In a vending kiosk, key-ring gifts hang on motor-driven spirals that push them forward until they fall. One shelf carries two such feeders.

Datum: the shelf's upper front left corner; x right, y back, z up.

- A steel wall at x = 0 is the only support. It has pilot holes for 4.2 mm tapping screws at y 40, 200 and 360, z -14.
- Feeder axes are at x 75 and 155, z -55, along y. The gear motors' mounting faces point forward at y 400.
- Each motor has four M4 threads, 15 mm to either side of its axis, at z -42 and -90. Round the axis, a boss of 13 mm diameter stands 1 mm out of the face. A hub of 18 mm diameter turns in front of it, starting 3 mm from the face.
- Spirals end at y 31. Gifts hang to z -155 and must fall freely there; nothing may hang below z -45 in front.
- A price label, 56 x 28 mm, goes in front of each feeder.
- Each loaded feeder weighs about 0.9 kg.
- The opposite wall is at x 258. The shelf goes in from the front, past a lip on that wall which reaches in to x 225.
- 400 a year.

The shelf hangs from one wall, so I work from the moment there. Two feeders of 0.9 kg and about 2 kg of shelf give roughly 4 N m. The side flange is 25 mm deep and pivots on its lower edge, 11 mm below the screws. They share about 370 N, some 125 N each, which is modest for a 4.2 mm screw in sheet.

The shelf is one piece of 2 mm DC01, 220 x 400 mm, laser-cut, folded and powder coated. The rear flange drops 100 mm, 10 mm past the lowest motor screws, and stiffens the free side. A 20 mm hole round each axis clears the boss on the motor's face. The hub turns just in front of the flange.

The front flange drops 42 mm. That is enough for the 28 mm label and still above the gifts' rings, so a gift leaving the spiral falls between flange and spiral end.

The part in CadQuery (millimetres):

```python
"""Gift shelf."""

import cadquery as cq

CLEAR = {3: 3.4, 4: 4.5, 5: 5.5, 6: 6.6, 8: 9}
GIFT_X, GIFT_SHELF, GIFT_DROP = (75, 155), (220, 400), 55

SHELF_SCREWS = [(k, -14) for k in (40, 200, 360)]
WORM_HOLES = [(-11 + i * 48 / 2, k * 30 / 2) for i in (-1, 1) for k in (-1, 1)]


def make_gift_shelf():  # from its front left corner
    (w, d), t = GIFT_SHELF, 2
    shelf = (
        cq.Workplane("YZ", origin=(2 * t, 0, 0))
        .moveTo(d, -GIFT_DROP - 45)
        .lineTo(d, -2 * t)
        .tangentArcPoint((d - 2 * t, 0), relative=False)
        .lineTo(2 * t, 0)
        .tangentArcPoint((0, -2 * t), relative=False)
        .lineTo(0, -42)
        .lineTo(t, -42)
        .lineTo(t, -2 * t)
        .tangentArcPoint((2 * t, -t), relative=False)
        .lineTo(d - 2 * t, -t)
        .tangentArcPoint((d - t, -2 * t), relative=False)
        .lineTo(d - t, -GIFT_DROP - 45)
        .close()
        .extrude(w - 2 * t)
    )
    side = (
        cq.Workplane("XZ", origin=(0, 2 * t, 0))
        .moveTo(20, 0)
        .lineTo(2 * t, 0)
        .tangentArcPoint((0, -2 * t), relative=False)
        .lineTo(0, -25)
        .lineTo(t, -25)
        .lineTo(t, -2 * t)
        .tangentArcPoint((2 * t, -t), relative=False)
        .lineTo(20, -t)
        .close()
        .extrude(-(d - 4 * t))
    )
    screws = cq.Workplane("YZ").pushPoints(SHELF_SCREWS).circle(CLEAR[4] / 2).extrude(t)
    back = cq.Workplane("XZ", origin=(0, d, 0))
    gifts = back.pushPoints([(x, -GIFT_DROP) for x in GIFT_X]).circle(20 / 2).extrude(t)
    worms = (
        back.pushPoints([(x + v, u - GIFT_DROP) for x in GIFT_X for u, v in WORM_HOLES])
        .circle(CLEAR[4] / 2)
        .extrude(t)
    )
    return shelf.union(side).cut(screws).cut(gifts).cut(worms)


result = make_gift_shelf()
```
